The last link of a watch bracelet, where it meets the folding clasp. There are two in a watch, 40,000 a year. The datum is the axis of the joint nearer the watch.

- At the datum: it turns between the arms of the previous link, 16 mm apart, on a 1.0 mm pin held fast in those arms.
- 8.8 mm on, the bracelet's common pitch: it joins the clasp on a 1.5 mm bar or pin and must turn on it. On one of the two links, a clasp leaf 15.7 mm wide hangs on that pin, in the middle.
- The clasp's cover encloses this end, 23.3 mm wide inside, with its skin 2.3 mm above the axis.
- Pull: 50 N. Skin and sweat; no sharp edges.
- The bracelet also has 260,000 links a year with the same joints but 1.0 mm pins at both ends.

Two joints of different width make this a tongue toward the watch and a fork toward the clasp. Stainless 316 suits the skin, and at these numbers metal injection moulding does. I leave the holes to be drilled, so that one mould also serves the links with thin pins.

The tongue is 15.8 mm wide for the 16 mm gap, with a 1.1 mm hole that turns freely on the 1.0 pin. The fork is 23 mm wide outside and 16 inside, which gives each arm 3.5 mm. Its holes are 1.6 mm for the 1.5 bar.

At the fork's hole about 0.65 mm of steel stays above and 0.7 below. So 25 N on 1.35 × 3.5 mm gives roughly 5 MPa.

The underside is flat on the wrist. The outside is crowned, to 1.9 mm above the axis on the tongue and 1.65 on the arms. Ends are rounded at 1.1 mm so that neighbours can swing, and the side edges at 0.35 for the skin.

The part in FreeCAD (millimetres):

```python
"""Clasp link."""

import FreeCAD as App
import Part
from FreeCAD import Vector

LUG_GAP = 16
LINK_W, TONGUE_W, LINK_PITCH, LINK_H, LINK_EDGE_R = 23, 15.8, 8.8, 3, 0.35
TONGUE_Y, TONGUE_CROWN, TONGUE_END_R = (-1.7, 5.4), (1, 1.9), 1.1  # a crown is the height over the pins at its (ends, middle)
FORK_Y, FORK_CROWN, FORK_END_R = (2.6, 10.2), (1.15, 1.65), 1.1
PIN_HOLE = 1.1
BAR_HOLE = 1.6


def runs_along_x(edge):
    return abs(edge.tangentAt(edge.FirstParameter).x) > 0.99


def link_piece(span, crown, end_r, x, width):
    """A link's centre bar or a side piece, from x on: flat on the wrist, crowned outside."""
    (y0, y1), (ends, middle) = span, crown
    start, end = Vector(x, y0, ends), Vector(x, y1, ends)
    sides = Part.makePolygon([start, Vector(x, y0, -LINK_H / 2), Vector(x, y1, -LINK_H / 2), end])
    top = Part.Arc(end, Vector(x, (y0 + y1) / 2, middle), start).toShape()
    piece = Part.Face(Part.Wire(sides.Edges + [top])).extrude(Vector(width, 0, 0))
    return piece.makeFillet(end_r, [e for e in piece.Edges if runs_along_x(e)])


def round_end_faces(piece):
    """Round the outlines of a piece's two end faces."""
    return piece.makeFillet(LINK_EDGE_R, [e for e in piece.Edges if not runs_along_x(e)])


def make_link_body():
    """A link before it is drilled: a rounded centre bar, set off by a seam from the two side pieces that form its fork."""
    tongue = (TONGUE_Y, TONGUE_CROWN, TONGUE_END_R)
    fork = (FORK_Y, FORK_CROWN, FORK_END_R)

    bar = round_end_faces(link_piece(*tongue, -TONGUE_W / 2, TONGUE_W))
    side = round_end_faces(link_piece(*fork, LUG_GAP / 2, (LINK_W - LUG_GAP) / 2))
    other_side = side.mirror(Vector(0, 0, 0), Vector(1, 0, 0))

    # the core joins the pieces where their side views overlap, set back to leave the seam
    core_w = LUG_GAP + 2 * LINK_EDGE_R
    overlap = (
        link_piece(*tongue, -core_w / 2, core_w)
        .common(link_piece(*fork, -core_w / 2, core_w))
        .removeSplitter()
    )
    profile = min(overlap.Faces, key=lambda f: f.CenterOfMass.x)
    core = profile.makeOffset2D(-0.8 * LINK_EDGE_R).extrude(Vector(core_w, 0, 0))
    return bar.multiFuse([side, other_side, core]).removeSplitter()


tongue_hole = PIN_HOLE
fork_hole = BAR_HOLE

holes = [
    Part.makeCylinder(diameter / 2, 2 * LINK_W, Vector(-LINK_W, y, 0), Vector(1, 0, 0))
    for diameter, y in ((tongue_hole, 0), (fork_hole, LINK_PITCH))
]

result = make_link_body().cut(holes).removeSplitter()
Part.show(result)
```
